Our field robot's battery comes out through an opening in the rear wall of the hull, and I need the seal for its cover. Take the centre of the opening as datum. The opening is 160 wide and 228 high with 6 mm corners. The cover is a flat steel plate 2 mm thick, 210 x 248 with 8 mm corners, held by six M5 screws at x = ±93 and y = −100, 0 and 100. With the screws tight, the plate stands 2 mm off the wall.

Rain and splashed mud hit this wall, and the cover comes off whenever the battery is changed, so the seal has to stay in place on the hull. We need 60 a year.

The seal has to fill a 2 mm gap under a thin plate that only six screws pull down, so it must be soft. I use closed-cell EPDM foam 3 mm thick, which is squeezed by a third and soaks up no water. An adhesive back keeps it on the hull when the cover is off.

It is cut in one piece from sheet, so there are no joints at the corners to leak; 60 a year does not pay for a die. The outside follows the cover, 210 x 248. The inside is 162 x 230, 1 mm back from the opening all round, so the battery does not catch it. That leaves 24 mm of foam at the sides and 9 mm at top and bottom. The six 10 mm holes round the screws lie in the wide sides, with 7 mm of foam between each hole and the gasket's inner edge.

With 5.5 mm holes and foam alone, nothing would stop the plate at 2 mm: tight M5 screws would crush the foam round their holes, and the thin plate would bow away from the wall between them. So each hole takes a steel ring 10 mm outside, 5.5 mm inside and 2 mm thick, glued to the wall, on which the plate lands. The six rings go with the gasket; the model below shows the gasket alone.

The rings set the gap at the screws, but between them the foam still pushes the plate out, most in the middle of the top and bottom edges, where the screws stand 186 mm apart. Soft foam squeezed by a third presses with about 0.04 N/mm², which on a 9 mm strip is 0.36 N per mm of edge. A 60 mm wide band of the 2 mm plate would bend 0.7 mm under that; as the foam eases while the gap opens, it settles at about 0.4 mm. There the gap is 2.4 mm, and the foam still fills it, squeezed by a fifth instead of a third.

The model, in CadQuery:

```python
"""Hatch gasket."""

import cadquery as cq

RING_D = 10  # outside of the steel rings round the screws, which stop the cover 2 mm off the wall
GASKET_T = 3
HATCH = (160, 228)
HATCH_LAP = (25, 10)
HATCH_SCREWS = (186, 100)
HATCH_BOLTS = [(s * HATCH_SCREWS[0] / 2, k * HATCH_SCREWS[1]) for s in (-1, 1) for k in (-1, 0, 1)]


def hatch_blank():
    return (
        cq.Workplane("XY")
        .rect(HATCH[0] + 2 * HATCH_LAP[0], HATCH[1] + 2 * HATCH_LAP[1])
        .extrude(GASKET_T)
        .edges("|Z")
        .fillet(8)
        .faces(">Z")
        .workplane(origin=(0, 0, 0))
        .pushPoints(HATCH_BOLTS)
        .hole(RING_D)
    )


opening = (
    cq.Workplane("XY")
    .rect(HATCH[0] + 2, HATCH[1] + 2)
    .extrude(GASKET_T)
    .edges("|Z")
    .fillet(7)
)

gasket = hatch_blank().cut(opening)

result = gasket
```
